- The fixed part of a drone's outrunner motor: it carries the stator and both bearings, and bolts to a flat arm.
- Heights are from the arm's top face.
- Arm: four M3 screws on a 19 mm circle come up from below and reach 4 mm above the face.
- Stator: 13.5 mm bore, from 7 to 15 mm. Its windings hang down to 4.6 mm. Midway between two of the screws its three lead terminals reach lower, to 0.4 mm; they stand 9.6 to 12 mm from the axis and are 5.8 mm wide together.
- Bearings: two 685 (5 × 11 × 5 mm), at 3 to 8 and 10.5 to 15.5 mm.
- The rotor's hub turns from 16.2 mm upward.
- Lift: 23 N, which pulls the shaft up against the lower bearing. Torque: up to 0.35 N m.
- The motor runs hot, in open air with dust.
- 12,000 a year.

Bearings and stator must share one axis, so the base is turned from 7075-T6 bar and then milled to its four feet.

The tube is 13.46 mm outside, a close bonding fit in the stator, and leaves a 1.2 mm wall round the bearings. A step of 14.8 mm diameter at 7 mm height sets the stator's level.

The bearing seats are 11.03 mm, for bonding. A press fit would loosen as the aluminium warms and grows. Between the seats stands a shoulder, 9.5 mm in bore and 2.5 mm long. The lift pushes the lower bearing up against it, so the load goes into metal and not into the bond.

The feet are 4 mm high: full thread for the screws, with 0.6 mm left under the windings. Each is 6.2 mm wide, which keeps 1.6 mm beside the thread. At 0.35 N m each screw takes only 0.35 / (4 × 0.0095) = 9 N sideways. The gaps between the feet let air and leads through.

The part in build123d (millimetres):

```python
"""Motor base."""

import math
from build123d import *

UP = (Align.CENTER, Align.CENTER, Align.MIN)


def sin(degrees):
    return math.sin(math.radians(degrees))


def cos(degrees):
    return math.cos(math.radians(degrees))


M3 = 3
MOTOR_PCD = 19
FOOT_R, FOOT_H, BASE_HUB_D = 3.3, 4, 15.2
TUBE_D, TUBE_TOP = 13.5, 15.5
BEARING_D = 11
BEARING_W = 5
BEARING_Z = (3, TUBE_TOP - BEARING_W)
BEARING_SEAT_D, BEARING_SHOULDER_D = BEARING_D + 0.03, 9.5  # the outer rings are bonded: a press would let go when the motor is hot
STATOR_Z = 7
STATOR_SEAT_D = 14.8
GLUE = 0.04  # play of bonded seats
LEAD_IN = 0.3
ROTORS = [("rear right", 1, 1, "CW", 50.5, 6), ("front right", -1, 1, "CCW", 10.5, 30), ("front left", -1, -1, "CW", 106, 39), ("rear left", 1, -1, "CCW", 73.5, 7)]


def four(x, y):
    return [(sx * x, sy * y) for _, sx, sy, *_ in ROTORS]


def outline(corners, plane=Plane.XY):
    """A flat face through corners (x, y, radius)."""
    with BuildSketch(plane) as sketch:
        with BuildLine():
            FilletPolyline([c[:2] for c in corners], radius=[c[2] if len(c) > 2 else 0 for c in corners], close=True)
        make_face()
    return sketch.sketch


def section(points):
    """Half of a turned piece, through (radius, height)."""
    return outline(points, Plane.XZ)


MOTOR_HOLES = four(MOTOR_PCD / 2 * cos(45), MOTOR_PCD / 2 * sin(45))
BASE_OUTSIDE = [(MOTOR_PCD / 2 + FOOT_R, 0), (MOTOR_PCD / 2 + FOOT_R, FOOT_H), (STATOR_SEAT_D / 2, FOOT_H), (STATOR_SEAT_D / 2, STATOR_Z),
                ((TUBE_D - GLUE) / 2, STATOR_Z), ((TUBE_D - GLUE) / 2, TUBE_TOP - LEAD_IN), ((TUBE_D - GLUE) / 2 - LEAD_IN, TUBE_TOP)]
BASE_UPPER_BORE = [(BEARING_SEAT_D / 2 + LEAD_IN, TUBE_TOP), (BEARING_SEAT_D / 2, TUBE_TOP - LEAD_IN), (BEARING_SEAT_D / 2, BEARING_Z[1]), (BEARING_SHOULDER_D / 2, BEARING_Z[1])]
BASE_LOWER_BORE = [(BEARING_SEAT_D / 2 + LEAD_IN, 0), (BEARING_SEAT_D / 2, LEAD_IN), (BEARING_SEAT_D / 2, BEARING_Z[0] + BEARING_W), (BEARING_SHOULDER_D / 2, BEARING_Z[0] + BEARING_W)]


def base_plan():
    """The cross of four feet."""
    with BuildSketch() as plan:
        Circle(BASE_HUB_D / 2)
        for angle in (45, 135):
            SlotOverall(MOTOR_PCD + 2 * FOOT_R - 0.4, 2 * FOOT_R - 0.4, rotation=angle)
        fillet(plan.vertices().filter_by(lambda v: math.hypot(v.X, v.Y) < BASE_HUB_D / 2 + 0.1), 2.1)
    return plan.sketch


with BuildPart() as base:
    revolve(section(BASE_OUTSIDE + BASE_UPPER_BORE + BASE_LOWER_BORE[::-1]), Axis.Z)
    extrude(base_plan(), TUBE_TOP, mode=Mode.INTERSECT)
    with Locations(MOTOR_HOLES):
        Cylinder(M3 / 2, FOOT_H, align=UP, mode=Mode.SUBTRACT)

result = base.part
```
